Needed: a lift-off cover for the debris basket of a pool robot. Without it the pump would draw water in from above instead of from the pool floor. Datum: centre of the basket's mouth, on its rim; x toward the robot's end, z up.

- Mouth: 67.6 x 293.6 mm, corner radius 2.8, straight for 2.5 mm down. The flat rim is free for 5 mm all round.
- Finger tabs of the basket stand at y ±152.5 and beyond.
- The robot's lid, when shut, passes 35 mm above the centre and falls by 1 in 6 toward +x. It has ribs at y ±58. The shut lid should keep this cover down.
- Pump suction: up to 0.05 bar, inward.
- Wet fingers remove it, without tools.
- Air must escape as the robot sinks.
- Chlorinated water. 40,000 a year.

Suction does the sealing: up to 0.005 x 67.6 x 293.6 = 99 N presses the cover on to the rim. So it needs no latch or rubber, only a flat edge and something to locate it.

The plate is 76 x 302 mm and 2 mm thick, overlapping the mouth by 4.2 mm all round and ending short of the finger tabs. Across the mouth the suction stresses it to about 4 MPa and bows it by 1.5 mm, which is harmless. A wall 1.6 mm thick reaches 2.5 mm into the mouth with 0.2 mm of clearance, chamfered so that it finds its way in.

The grip is an upright web, 80 mm long, with a cross piece at each end for wet fingers. It rises to 0.3 mm below the lid, so the shut lid holds the cover down. It stays between the lid's ribs.

The cover fits either way round, since the mouth also takes it turned half round. If the cross pieces followed the lid's slope from tip to tip, they would then stand about 3.5 mm into the lid, which couldn't shut. So their tops fall by 1 in 6 from the web to both sides, which is 2 mm at each tip; the web still meets the lid and holds the cover down.

Four 2.5 mm holes near the corners let air out and pass little water. Polypropylene stands chlorine; the cover is injection moulded and parts on its seating face.

The model, in CadQuery:

```python
"""Basket cover. Plugs the basket's mouth, so that the pump draws from the floor only. Suction seats it, and the shut lid keeps it down by its grip.
The origin is the robot's: the centre of the mouth, on its rim, lies at (96, 0, 190.5)."""

import cadquery as cq

DRAFT = 0.6  # usual draft of the mouldings
WALL = 2.5
PLAY = 0.3  # gap between the grip and the shut lid
SLIP = 0.2  # clearance of mouldings that are pushed together and don't move
ROOF_Z = 226
ROOF_R = 590
LID_PLAN = (172, 181.5, 1250, 6000, 25)
LID_RISE = 9
LID_CROWN = 1
SHELF_Z = 188
BASKET_ROWS = [(21.5, 62, 98, 144), (58, 61.5, 103, 145), (SHELF_Z, 60, 132, 149)]
BASKET_WALL = 2.2
BASKET_TOP = SHELF_Z + WALL
BASKET_COVER_T = 2

_, x0, x1, y = BASKET_ROWS[2]
middle, top = (x0 + x1) / 2, BASKET_TOP + BASKET_COVER_T


def oblong(z0, z1, inset):
    """The basket's outline at its shelf, moved inward by inset and carried from z0 to z1."""
    return (
        cq.Workplane("XY", origin=(middle, 0, z0))
        .rect(x1 - x0 - 2 * inset, 2 * (y - inset))
        .extrude(z1 - z0)
        .edges("|Z")
        .fillet(5 - inset)
    )


def basket_mouth(inset=0.0):
    return oblong(SHELF_Z, BASKET_TOP, BASKET_WALL + inset)


def under_roof(rise, crown=0.0, reach=260):
    """All that lies under the arched top of the body, raised by rise, and by crown in the middle."""
    r = ROOF_R + rise
    edge = r + crown * (1 - (reach / LID_PLAN[1]) ** 2)
    return (
        cq.Workplane("YZ")
        .moveTo(-reach, 300)
        .lineTo(-reach, edge)
        .threePointArc((0, r + crown), (reach, edge))
        .lineTo(reach, 300)
        .close()
        .revolve(360, (0, 0), (1, 0))
        .translate((0, 0, ROOF_Z - ROOF_R))
    )


def under_lid():
    return under_roof(LID_RISE - WALL - PLAY, LID_CROWN)


rim = basket_mouth(SLIP).cut(basket_mouth(SLIP + 1.6)).faces("<Z").edges().chamfer(0.4)
cover = oblong(BASKET_TOP, top, -2).union(rim)

for rib_y, length, width in [(0, 2, 80), (-40, 24, 2), (40, 24, 2)]:
    rib = (
        cq.Workplane("XY", origin=(middle, rib_y, top - 1))
        .rect(length, width)
        .extrude(232 - (top - 1), taper=DRAFT)
    )
    cover = cover.union(rib.intersect(under_lid()))

# the grip falls to both sides, so that the lid also shuts over a cover turned half round
cover = cover.intersect(under_lid().rotate((0, 0, 0), (0, 0, 1), 180).translate((2 * middle, 0, 0)))

# let the air out as the robot sinks
vents = (
    cq.Workplane("XY", origin=(middle, 0, BASKET_TOP))
    .rarray(2 * 24, 2 * 135, 2, 2)
    .circle(2.5 / 2)
    .extrude(BASKET_COVER_T)
)
result = cover.cut(vents)
```
